Dry lower body for an underwater drone: 10 bar outside, fresh and sea water, 5,000 a year. Origin: vertical thruster's axis at mid-height; y forward, z up.

- Lid: meets the tub on a plane at z 24.7, rising 2.7° forward. Nine M3 screws near its edge, three on radius 25.2. Its 3.5 mm deep spigot props the walls; eight posts under it need footing.
- Thruster: passage 54 across above, 58.4 from z 12 down. Guard under it: three M3 from below on radius 34.6.
- Window at y 136: flange 125 x 68, M3 at x ±57, z 0 and ±20. Inside it, on the same face, a camera carrier: M3 at x ±16.5, z 0; leads pass at x 0 and ±34.
- Aft wall, y -76: M8 fittings at x/z ±57.7/0 and 9.5/3; M10 at -9.5/3 and 0/-13.5; zinc anode, 16 across, M3 at 24/10.
- Battery 167 x 67 x 19 at y 81. Its cover: M3 at x ±47, y 40 and 122.
- Four warm boards at x ±58, y -41 and -1, each with M3 16.5 to either side of its middle. Compass board: M3 at x ±15.5, y -50.
- Outer shell: 191 wide inside; floor at z -32.1, falling 2.7° forward. Screw bosses of radius 5 at x ±90, y 26; on the floor, insert bosses of radius 4, 2.8 high, at x ±74, y -6, 15 and 44.

Any leak must reach one low point.

Pressure on flat walls means bending, and warm boards want metal. Die-cast aluminium gives ribs, bosses and the tunnel in one piece. A380 contains copper, so the tub is e-coated and has a seat for a zinc anode.

Walls start at 4.8 mm and thicken downward with the drafts of 1° outside and 1.25° inside. The tallest side wall stands free for 59 mm between floor and lid spigot: 59²/8 = 435 N mm per mm, or about 105 MPa at 5 mm, under a yield near 160.

The floor is also 4.8 mm, with ribs every 9.4 mm that run fore and aft, so a leak runs between them to a cross gutter. At y 41 a rib across, from x 38 to 56 on each side, shuts two of these channels; a leak there rises 0.7 mm and turns round the ribs' aft ends. The lowest place is ahead of the gutter, at the front wall, in bays between the ribs: a leak fills its own bay 0.7 mm deep before it spreads along the gutter to the others. Outboard of each insert trough, the waist shuts off a corner that holds about 0.8 mm too. So the tub as drawn misses the need for one low point. The floor must be raised by wedges 1 mm high: at the front wall, running out at the gutter, in every bay but the one from x 0 to 9, which then takes what the gutter gathers; behind the ribs across, running out at y 24; and in the corners at the waist, running out at y -15. Eight posts stand under the lid's. Each warm board rests on a hollow pedestal, open to the water below. Launched upright, the hollow keeps its air, and water fills only about half of it at 10 m. Near the surface the heat goes down the pedestal's wall to the wet floor: 10 mm long and 118 mm² in section, at 96 W/mK, it takes about 0.9 K per watt.

Rim and front are cast with stock and milled for sealing. The rim's groove, 2.5 x 1.4 mm, squeezes a 1.78 mm O-ring by 21%. The ports are plain holes, faced on both sides.

The model, in build123d:

```python
"""Hull tub."""

import functools
import math
from build123d import *

SEAM = 44  # the outer shells part at z 0, this far above the ground
WALL = 2
DRAFT = 0.6
DECK, TAPER = 25.2, 2.7  # height of the outer shell's deck 189 aft of the thruster's axis; deck and belly spread toward the nose at this angle
THRUSTER_X = 57.7
TUNNEL_Y = 189
SPOKE_ANGLES = (30, 150, 270)
INSERT_X = 74
INSERT_YS = (-6, 15, 44)
GUARD_SCREW_R = 34.6
HULL_GAP = 0.4
HULL_WALL = 4.8
HULL_FLOOR = 4.8
HULL_SKIN = 2.8
HULL_AFT, HULL_FORE, HULL_HALF, HULL_WAIST = -76, 136, 94.5, 85.5
HULL_PLAN = [(80, HULL_AFT), (HULL_HALF, -61.5), (HULL_HALF, 0), (HULL_WAIST, 9), (HULL_WAIST, 32), (HULL_HALF, 46), (HULL_HALF, 117), (61, HULL_FORE)]
HULL_CORNER_R, HULL_WAIST_R, HULL_EDGE_R = 11, 9, 4
CAST_OUT, CAST_IN, CAST_STOCK = 1, 1.25, 0.5  # drafts outside and inside, machining stock
LID_HEIGHT = 7
RIM_LAND = 4.5
LID_SPIGOT = 3.5
LID_POST = 10
LID_RIB_YS = (-61, -41, -21, -1, 19)
EAR_R, EAR_HEIGHT = 4.4, 6
EARS = [(89.6, -71.1, 135), (88.9, 14.5, 180), (90.1, 123.3, 240), (70, 134.7, 240)]  # x, y, and the way to the wall
EAR_AFT_Y = HULL_AFT - 3.3
THROAT_R, THROAT_ZS, BORE_R, BORE_DRAFT, LUG_R, LUG_W = 27, (17, 12), 29.2, 1, 25.2, 7.6
SEAL_GROOVE = (2.5, 1.4)
RIB_W, RIB_DRAFT, RIB_PITCH, FLOOR_RIB_COUNT = 3, 2, 18.8, 17  # the floor's ribs stand at half the pitch of the lid's
RIB_TOP, RIB_AFT_Y, RIB_AFT_TOP, GUTTER = -27, 24, -23.5, (111, 116)  # the pack's mat lies on RIB_TOP
STOP_XS, STOP_TOP, STOP_LENGTH = (3.5 * RIB_PITCH, 4 * RIB_PITCH), -12, 7
POST_R, POST_Y = 3.2, 41
POSTS = [(30, LID_RIB_YS[1]), *[(k * RIB_PITCH, POST_Y) for k in (1, 2, 3)]]
HULL_BOSS_R, HULL_BOSS_TOP, CORED_DS, CORED_DEPTH = 3.3, -19, (2.9, 2.55), 7.5  # cored holes for DIN 7500 M3: mouth and foot
STATION_X, STATION_YS, STATION_Z, STATION_SCREW_X = 58, (-41, -1), -16, 16.5
PEDESTAL_R, HEAT_PAD = 7, (9.5, 1)
CHANNEL_W, CHANNEL_DEPTH, CHANNEL_ROOF = 9, 3, 3.6  # room under the floor for the belly inserts
PORT_FACE_Y, PORT_BACK_Y, PORT_PLAY, PORT_FACE_PLAY = HULL_AFT + 1.2, HULL_AFT + 6, 0.2, 0.6
SMALL_FITTING, LARGE_FITTING = (8, 13.8, 11, 13), (10, 16.4, 13, 16)  # thread, flange, hexagon and the nut's seat: penetrators; sensor and valve
LEAD_PORTS, SENSOR_PORT, VALVE_PORT = [(-THRUSTER_X, 0), (THRUSTER_X, 0), (9.5, 3)], (-9.5, 3), (0, -13.5)
ANODE_AT = (24, 10)  # x and z, where a driver reaches it from astern
ANODE, ANODE_THREAD, ANODE_BOSS = (16, 6), 5, (7, 10.5)  # diameter and thickness; boss: width and depth
FRONT_PAD_HALF, FRONT_CUT_HALF, FRONT_PAD_BOTTOM, FRONT_OPENING = 61.5, 63, -33, (20, 12)
WINDOW_SCREW_X, WINDOW_SCREW_ZS, WINDOW_BOSS = 57, (-20, 0, 20), (6, 12.5, 24.5)  # boss: width, depth, top
WINDOW_THREAD, CARRIER_SCREW_X = 7.5, 16.5
LAMP_X = 34
LAMP_LEAD_D = 9.8
PACK_LENGTH = 67
PACK_Y = 81
END_BUFFER = (18, 12, 3)
COVER_LEG = (2.5 * RIB_PITCH, 41)
COMPASS_Y = -50
COMPASS_SCREW_X = 15.5
UP = (Align.CENTER, Align.CENTER, Align.MIN)
DOWN = (Align.CENTER, Align.CENTER, Align.MAX)


def tan(angle):
    return math.tan(math.radians(angle))


def polar(radius, angle):
    return radius * math.cos(math.radians(angle)), radius * math.sin(math.radians(angle))


def both_sides(places):
    return [(side * x, *rest) for x, *rest in places for side in (-1, 1)]


def corners(x, y):
    return both_sides([(x, -y), (x, y)])


def deck_height(y):
    return DECK + y * tan(TAPER)


def sloped(height, y=0.0, way=1):
    """A plane parallel to the deck (way 1) or to the belly (-1), facing up."""
    return Plane((0, y, height), x_dir=(1, 0, 0), z_dir=(0, -way * tan(TAPER), 1))


HULL_DEPTH = deck_height(TUNNEL_Y) - WALL - HULL_GAP
RIM_HEIGHT = HULL_DEPTH - LID_HEIGHT
RIM_PLANE, FLOOR_PLANE = sloped(RIM_HEIGHT), sloped(-HULL_DEPTH, way=-1)
LID_EARS = [(side * x, y, 90 + side * (way - 90)) for x, y, way in EARS for side in (-1, 1)] + [(0, EAR_AFT_Y, 90)]
LUGS = [polar(LUG_R, angle) for angle in SPOKE_ANGLES]
GUARD_SCREWS = [polar(GUARD_SCREW_R, angle) for angle in SPOKE_ANGLES]
STATIONS = both_sides([(STATION_X, y) for y in STATION_YS])
STATION_SCREWS = [(x + side * STATION_SCREW_X, y) for x, y in STATIONS for side in (-1, 1)]
COVER_SCREWS = [(x, PACK_Y + y) for x, y in corners(*COVER_LEG)]
WINDOW_SCREWS = both_sides([(WINDOW_SCREW_X, z) for z in WINDOW_SCREW_ZS])
COMPASS_SCREWS = both_sides([(COMPASS_SCREW_X, COMPASS_Y)])
PORTS = {**dict.fromkeys(LEAD_PORTS, SMALL_FITTING), **dict.fromkeys((SENSOR_PORT, VALVE_PORT), LARGE_FITTING)}
BAY_HALF = PACK_LENGTH / 2 + 0.8 * END_BUFFER[2]


def outline(points, plane=Plane.XZ):
    """A closed polygon; on the default plane it is a half section (radius, z) for revolving."""
    with BuildSketch(plane) as sketch:
        with BuildLine():
            Polyline(*points, close=True)
        make_face()
    return sketch.sketch


def cone(x, y, z0, r0, z1, r1):
    """An upright, drafted pin or boss."""
    with BuildPart() as pin:
        with Locations((x, y, min(z0, z1))):
            Cone(*((r0, r1) if z0 < z1 else (r1, r0)), abs(z1 - z0), align=UP)
    return pin.part


def drafted(x, y, z0, radius, z1, draft=DRAFT):
    """A pin that has this radius at z0 and widens toward z1."""
    return cone(x, y, z0, radius, z1, radius + abs(z1 - z0) * tan(draft))


def rib(start, end, width, tip, root, draft=DRAFT):
    """An upright rib between two points, as wide as given at its tip."""
    run, grow = Vector(end) - Vector(start), 2 * abs(root - tip) * tan(draft)
    with BuildPart() as part:
        with BuildSketch(Plane.XY.offset(root)):
            with Locations(Vector(start) + run / 2):
                RectangleRounded(run.length + grow, width + grow, (0.7 * min(width, 2) + grow) / 2, rotation=math.degrees(math.atan2(run.Y, run.X)))
        extrude(amount=tip - root, taper=draft)
    return part.part


def pair(shape):
    """A starboard feature and its port twin."""
    return [shape, shape.mirror(Plane.YZ)]


def hull_outline(inset, plane):
    """The hull's plan at its rim."""
    with BuildSketch(plane) as plan:
        with BuildLine():
            Polyline(*HULL_PLAN, *[(-x, y) for x, y in reversed(HULL_PLAN)], close=True)
        make_face()
        fillet([v for v in plan.vertices() if abs(abs(v.X) - HULL_WAIST) < 0.01], HULL_WAIST_R)
        fillet([v for v in plan.vertices() if any((Vector(abs(v.X), v.Y) - Vector(p)).length < 0.01 for p in HULL_PLAN)], HULL_CORNER_R)
        if inset:
            offset(amount=-inset)
    return plan.sketch


def ears(plane, grow=0.0):
    with BuildSketch(plane) as sketch:
        for x, y, way in LID_EARS:
            with Locations(Vector(x, y) + Vector(polar(0.7, way))):
                SlotCenterToCenter(1.4, 2 * (EAR_R + grow), rotation=way)
    return sketch.sketch


def lugs(plane):
    with BuildSketch(plane) as sketch:
        for angle in SPOKE_ANGLES:
            with Locations(polar(LUG_R + 1.5, angle)):
                SlotCenterToCenter(3, LUG_W, rotation=angle)
    return sketch.sketch


def insert_channels(grow):
    """The two troughs under the floor; grown by a plate's thickness they are its inside."""
    with BuildPart() as troughs:
        with BuildSketch(FLOOR_PLANE.offset(-1)):
            with Locations(*both_sides([(INSERT_X, (INSERT_YS[0] + INSERT_YS[-1]) / 2)])):
                SlotCenterToCenter(INSERT_YS[-1] - INSERT_YS[0], CHANNEL_W + 2.5 + 3 * grow, rotation=90)
        extrude(amount=CHANNEL_DEPTH + 1 + grow, taper=20)
    return troughs.part


HULL_TOP, HULL_BOTTOM = 34, -SEAM


def hull_prism(inset, draft):
    with BuildPart() as prism:
        extrude(hull_outline(inset - (HULL_TOP - RIM_HEIGHT - 2) * tan(draft), Plane.XY.offset(HULL_TOP)), amount=HULL_TOP - HULL_BOTTOM, dir=(0, 0, -1), taper=draft)
    return prism.part


def cored_hole(x, y, mouth, way):
    """For a thread-forming screw; it runs from this height up (1) or down (-1)."""
    top, foot = (d / 2 for d in CORED_DS)
    return cone(x, y, mouth - way, top + (top - foot) / CORED_DEPTH, mouth + way * CORED_DEPTH, foot)


def tunnel():
    """A throat under the seal, and below it the bore round the propeller."""
    upper, lower = THROAT_ZS
    with BuildPart() as bore:
        revolve(outline([(0, HULL_TOP), (THROAT_R - (HULL_TOP - upper) * tan(BORE_DRAFT), HULL_TOP), (THROAT_R, upper), (BORE_R, lower), (BORE_R + (lower - HULL_BOTTOM) * tan(BORE_DRAFT), HULL_BOTTOM), (0, HULL_BOTTOM)]), axis=Axis.Z)
    return bore.part


def post_top(stock=0.0):
    return RIM_PLANE.offset(stock - LID_POST)


def floor_ribs():
    """They all run fore and aft, so that a leak runs down between them to a gutter, which crosses them where the floor bends least."""
    aft, fore, ribs = PACK_Y - BAY_HALF, PACK_Y + BAY_HALF, []
    for k in range(FLOOR_RIB_COUNT):
        x = (k - FLOOR_RIB_COUNT // 2) * RIB_PITCH / 2
        stretches = [(RIB_AFT_Y, aft + 0.6, RIB_AFT_TOP), (POST_Y, GUTTER[0], RIB_TOP), (GUTTER[1], HULL_FORE, RIB_TOP)]
        ribs += [rib((x, start), (x, end), RIB_W, top, HULL_BOTTOM, RIB_DRAFT) for start, end, top in stretches]
    # Stops for the pack's buffers
    return ribs + [rib((x, start), (x, end), RIB_W, STOP_TOP, HULL_BOTTOM, RIB_DRAFT) for x, in both_sides(zip(STOP_XS)) for start, end in ((aft - STOP_LENGTH, aft), (fore, HULL_FORE))]


@functools.cache
def tub_room():
    """The dry room in the tub as cast, between its ribs, posts and bosses."""
    with BuildPart() as room:
        add(hull_prism(HULL_WALL, CAST_IN))
        split(bisect_by=FLOOR_PLANE.offset(HULL_FLOOR))
        fillet(room.faces().sort_by(Axis.Z)[0].edges(), 1.5)
        inside = [drafted(0, 0, HULL_TOP + 1, THROAT_R + RIM_LAND, HULL_BOTTOM, CAST_OUT), *floor_ribs()]
        inside += [post for x, y in POSTS for post in pair(drafted(x, y, HULL_TOP, POST_R - 0.3, HULL_BOTTOM, CAST_OUT).split(post_top(CAST_STOCK), Keep.BOTTOM))]
        inside += [rib((side * 2 * RIB_PITCH, POST_Y), (side * 3 * RIB_PITCH, POST_Y), RIB_W + 1, HULL_BOSS_TOP - 1, HULL_BOTTOM, RIB_DRAFT) for side in (-1, 1)]
        inside += [drafted(x, y, top, HULL_BOSS_R, HULL_BOTTOM, RIB_DRAFT) for places, top in ((STATION_SCREWS + COMPASS_SCREWS, STATION_Z), (COVER_SCREWS + GUARD_SCREWS, HULL_BOSS_TOP)) for x, y in places]
        inside += [drafted(x, y, STATION_Z - HEAT_PAD[1], PEDESTAL_R, HULL_BOTTOM, 5) for x, y in STATIONS]
        width, depth, top = WINDOW_BOSS
        inside += [rib((x, HULL_FORE - depth), (x, HULL_FORE), width, top, HULL_BOTTOM, CAST_OUT) for x in (-WINDOW_SCREW_X, WINDOW_SCREW_X)]
        inside += [rib((x, HULL_AFT), (x, PORT_BACK_Y + 0.2), seat - 2, z + seat / 2 - 1, HULL_BOTTOM, CAST_IN) for (x, z), (*_, seat) in PORTS.items()]
        (x, z), (width, depth) = ANODE_AT, ANODE_BOSS
        inside += [rib((x, HULL_AFT), (x, HULL_AFT + depth), width, z + width / 2, HULL_BOTTOM, CAST_IN)]
        add([*inside, insert_channels(CHANNEL_ROOF)], mode=Mode.SUBTRACT)
        add([cored_hole(x, y, top, -1) for places, top in ((STATION_SCREWS + COMPASS_SCREWS, STATION_Z), (COVER_SCREWS, HULL_BOSS_TOP)) for x, y in places])
    return room.part


@functools.cache
def tub_casting():
    """The tub as it leaves the die, with stock on its rim, posts and front face."""
    top = RIM_PLANE.offset(CAST_STOCK)
    with BuildPart() as tub:
        add(hull_prism(0, CAST_OUT))
        split(bisect_by=FLOOR_PLANE)
        fillet(tub.faces().sort_by(Axis.Z)[0].edges(), HULL_EDGE_R)
        with BuildSketch(Plane.XY.offset(HULL_TOP)):
            with Locations((0, HULL_FORE + 1.2)):
                RectangleRounded(2 * FRONT_PAD_HALF + 1, 5.5, 1, align=(Align.CENTER, Align.MAX))
        extrude(amount=FRONT_PAD_BOTTOM - HULL_TOP, taper=0.75)
        split(bisect_by=top, keep=Keep.BOTTOM)
        add(tunnel(), mode=Mode.SUBTRACT)
        for tabs in (ears(top), lugs(top)):
            extrude(tabs, amount=-EAR_HEIGHT - CAST_STOCK, taper=5)
        add([tub_room(), insert_channels(0)], mode=Mode.SUBTRACT)
        # Each board's pedestal is hollow from below; near the surface air stays in it
        add([drafted(x, y, STATION_Z - HEAT_PAD[1] - HULL_SKIN, PEDESTAL_R - HULL_SKIN, HULL_BOTTOM, 5) for x, y in STATIONS], mode=Mode.SUBTRACT)
        add([cored_hole(x, y, -HULL_DEPTH - y * tan(TAPER), 1) for x, y in GUARD_SCREWS], mode=Mode.SUBTRACT)
    return tub.part


def facing(y, way):
    """A plane across the hull at this y that looks forward (1) or aft (-1); on it x is x, and y is z when it looks aft, -z when forward."""
    return Plane((0, y, 0), x_dir=(1, 0, 0), z_dir=(0, way, 0))


def blind_hole(diameter, depth, core, drilled):
    """A tapped hole with the drill's run-out and point below it."""
    with BuildPart() as hole:
        revolve(outline([(0, 1), (diameter / 2, 1), (diameter / 2, -depth), (core / 2, -depth), (core / 2, -drilled), (0, -drilled - core / 2 / tan(70))]), axis=Axis.Z)
    return hole.part


width, depth = SEAL_GROOVE
with BuildPart() as tub:
    add(tub_casting())
    split(bisect_by=RIM_PLANE, keep=Keep.BOTTOM)
    with Locations(facing(HULL_FORE, 1)):
        Box(2 * FRONT_CUT_HALF, 2 * SEAM, HULL_WALL, align=UP, mode=Mode.SUBTRACT)
    with Locations(*[post_top().location * Pos(x, y - LID_POST * tan(TAPER)) for x, y in both_sides(POSTS)]):
        Cylinder(POST_R + 1, 2, align=UP, mode=Mode.SUBTRACT)
    with BuildSketch(RIM_PLANE):
        add(hull_outline((RIM_LAND - width) / 2, Plane.XY))
        add(hull_outline((RIM_LAND + width) / 2, Plane.XY), mode=Mode.SUBTRACT)
        Circle(THROAT_R + (RIM_LAND + width) / 2)
        Circle(THROAT_R + (RIM_LAND - width) / 2, mode=Mode.SUBTRACT)
    extrude(amount=-depth, mode=Mode.SUBTRACT)
    # Register for the lid's spigot
    with BuildSketch(RIM_PLANE):
        add(hull_outline(RIM_LAND, Plane.XY))
        Circle(THROAT_R + 2 * RIM_LAND, mode=Mode.SUBTRACT)
    extrude(amount=-LID_SPIGOT - CAST_STOCK, mode=Mode.SUBTRACT)
    with Locations(RIM_PLANE), Locations(*[(x, y) for x, y, _ in LID_EARS], *LUGS):
        Cylinder(1.5, 2 * EAR_HEIGHT + 1, mode=Mode.SUBTRACT)
    # Front: cable openings, and threads for the window and the camera carrier
    with BuildSketch(facing(HULL_FORE, 1)):
        SlotOverall(*FRONT_OPENING)
        with Locations(*both_sides([(CARRIER_SCREW_X, 0)])):
            Circle(1.5)
        with Locations(*both_sides([(LAMP_X, 0)])):
            Circle(LAMP_LEAD_D / 2)
    extrude(amount=-HULL_WALL - 2, mode=Mode.SUBTRACT)
    with Locations(facing(HULL_FORE, 1)), Locations(*WINDOW_SCREWS):
        add(blind_hole(3, WINDOW_THREAD, 2.5, WINDOW_THREAD + 1.5), mode=Mode.SUBTRACT)
    # Aft: five plain ports for M8 x 1 and M10 x 1 bulkhead fittings, spot-faced on both sides, and the anode's seat
    for at, (thread_d, flange_d, _, seat_d) in PORTS.items():
        with Locations(facing(PORT_FACE_Y, -1)), Locations(at):
            Cylinder((flange_d + PORT_FACE_PLAY) / 2, 3, align=UP, mode=Mode.SUBTRACT)
            Cylinder((thread_d + PORT_PLAY) / 2, PORT_BACK_Y - PORT_FACE_Y + 1, align=DOWN, mode=Mode.SUBTRACT)
        with Locations(facing(PORT_BACK_Y, -1)), Locations(at):
            Cylinder(seat_d / 2, 1.5, align=DOWN, mode=Mode.SUBTRACT)
    with Locations(facing(PORT_FACE_Y, -1)), Locations(ANODE_AT):
        Cylinder((ANODE[0] + PORT_FACE_PLAY) / 2, 3, align=UP, mode=Mode.SUBTRACT)
        add(blind_hole(3, ANODE_THREAD, 2.5, ANODE_THREAD + 1.5), mode=Mode.SUBTRACT)

result = tub.part
```
